- Closes a motor's terminal box against coolant splash; a fitter opens it with one tool.
- Datum: centre of the box's back; mm, up and outward. The box is 74 square with 10 mm corners. Its mouth lies in a plane that crosses the centreline 21 out and leans 21.5°, shallow at the top.
- A rim stands out 5 all round, with a 3 mm foam gasket on it, to be squeezed to 2.
- At the top a tongue, 16 wide and 1 thick, points upward from 42 to 46.5 up, its near face 3.2 out.
- At the bottom an M4 standoff sits in an ear of the rim, 47.5 down the slant; its end stands 2 above the rim.
- Terminal studs reach 23 out, with wires looped beside them.
- A fan cover above stays in place; its side is 0.6 behind the back's plane.
- 3,000 a year.

Like any splash cover it should have no seam, so it is drawn from 1 mm DC01, trimmed, pierced, tumbled and painted. The cup continues the box's 74 mm square to 43.5 mm from the back, which leaves almost 20 mm in front of the studs for the wires.

Its mouth follows the same slant and carries a flat rim over the gasket. At the top and sides the rim turns down into a skirt, 0.8 mm clear of the box's rim, so water running down is led past the joint. The bottom has no skirt, so what gets in drains out.

A slot 19 × 2.2 mm in the upper skirt drops over the tongue, and the lid slides down 4.5 mm to hook on. One 4.5 mm hole at the bottom takes the M4 screw, which pulls the lid onto the standoff; that stop, not the fitter's hand, sets the squeeze. The lid lifts off in front of the fan cover.

The model, in build123d:

```python
"""Box lid."""

from build123d import *

M4_CLEAR = 4.5
BOX_W, BOX_H, BOX_D, BOX_T, BOX_CORNER, BOX_ROUND, BOX_BEND = 74, 74, 43.5, 1, 10, 6, 1.5
SPLIT_D = 21
SPLIT_ANGLE = 21.5
RIM_W = 5
SKIRT_H = 4.5
SKIRT_Z = 2.5
EAR_REACH, LID_SCREW_Y = 51.5, -47.5
TONGUE_W = 16
TONGUE_Z = 3.2
TONGUE_SLOT = 2.2
LID_GAP = 2
STOOD = (Align.CENTER, Align.CENTER, Align.MIN)
HUNG = (Align.CENTER, Align.CENTER, Align.MAX)
SPLIT = Plane(Pos(0, 0, SPLIT_D) * Rot(-SPLIT_ANGLE, 0, 0))  # the joint face of the box
LID_SCREW = SPLIT.location * Pos(0, LID_SCREW_Y, 0)


def beside_split(offset, keep):
    with BuildPart() as half:
        with Locations(SPLIT.offset(offset)):
            Box(3 * BOX_W, 3 * BOX_H, 100, align=keep)
    return half.part


def cup(inset, floor, depth):
    """The drawn cup of box or lid, inset under its outer skin, from its floor toward the mouth."""
    with BuildPart() as solid:
        with BuildSketch(Plane.XY.offset(floor)):
            RectangleRounded(BOX_W - 2 * inset, BOX_H - 2 * inset, BOX_CORNER - inset)
        extrude(amount=depth)
        fillet(solid.faces().sort_by_distance((0, 0, floor))[0].edges(), BOX_ROUND - inset)
    return solid.part


def rim_of(part, offset):
    """The edges at which a cup meets its slanted rim."""
    return min(part.faces().filter_by(SPLIT.offset(offset)), key=lambda f: -len(f.inner_wires())).inner_wires()[0].edges()


def rim_outline(grow=0):
    """Rim and ear, seen square to the back of the box."""
    x, y = BOX_W / 2 + RIM_W + grow, BOX_H / 2 + RIM_W + grow
    return [(x, y, BOX_CORNER + RIM_W + grow), (-x, y, BOX_CORNER + RIM_W + grow), (-x, -y, BOX_CORNER + RIM_W + grow), (-12, -y, 4), (-7, -EAR_REACH, 4), (7, -EAR_REACH, 4), (12, -y, 4), (x, -y, BOX_CORNER + RIM_W + grow)]


def outline_face(corners):
    with BuildSketch() as face:
        Polygon(*[p[:2] for p in corners], align=None)
        for x, y, round_ in corners:
            fillet(face.vertices().sort_by_distance((x, y))[0], round_)
    return face.sketch


def lid_form(inset):
    """All that lies on the inner side of the lid's sheet, inset under its outer skin."""
    skirt, level = RIM_W + 0.8 + BOX_T - inset, LID_GAP + BOX_T - inset
    with BuildPart() as form:
        with BuildSketch(Plane.XY.offset(-20)):
            with Locations((0, BOX_H / 2 + skirt)):
                RectangleRounded(BOX_W + 2 * skirt, BOX_H + 30 + 2 * skirt, BOX_CORNER + skirt, align=(Align.CENTER, Align.MAX))
        extrude(amount=2 * BOX_D)
        add(beside_split(level, STOOD), mode=Mode.SUBTRACT)
        fillet(form.faces().filter_by(SPLIT)[0].edges(), 2 * BOX_T - inset)
        add(cup(inset, BOX_D - inset, -BOX_D - 5))
        fillet(rim_of(form.part, level), BOX_BEND + inset)
    return form.part


def lid_outline():
    x, y = BOX_W / 2 + RIM_W + 4, BOX_H / 2 + RIM_W
    return [(x, y + 4, 1), (-x, y + 4, 1), (-x, 14 - y, 1), (14 - x, -y, 10), *rim_outline()[3:7], (x - 14, -y, 10), (x, 14 - y, 1)]


with BuildPart() as trim:
    add(beside_split(LID_GAP + BOX_T - SKIRT_H, HUNG))
    with Locations((0, 0, SKIRT_Z)):
        Box(2 * BOX_W, 2 * BOX_H, 10, align=HUNG)
    with Locations((0, BOX_H / 2 + RIM_W, TONGUE_Z + TONGUE_SLOT / 2)):
        Box(TONGUE_W + 10, 8, TONGUE_SLOT + 4, mode=Mode.SUBTRACT)  # the skirt is deeper under the slot
with BuildPart() as lid:
    add(lid_form(0))
    add(lid_form(BOX_T), mode=Mode.SUBTRACT)
    add(trim.part, mode=Mode.SUBTRACT)
    with BuildSketch():
        add(outline_face(lid_outline()))
    extrude(amount=BOX_D + 1, mode=Mode.INTERSECT)
    with BuildSketch(Plane.XZ.offset(-BOX_H / 2 - RIM_W)):
        with Locations((0, TONGUE_Z + TONGUE_SLOT / 2)):
            RectangleRounded(TONGUE_W + 3, TONGUE_SLOT, 0.5)
    extrude(amount=-5, mode=Mode.SUBTRACT)
    with Locations(LID_SCREW):
        Hole(M4_CLEAR / 2, 3)

result = lid.part
```
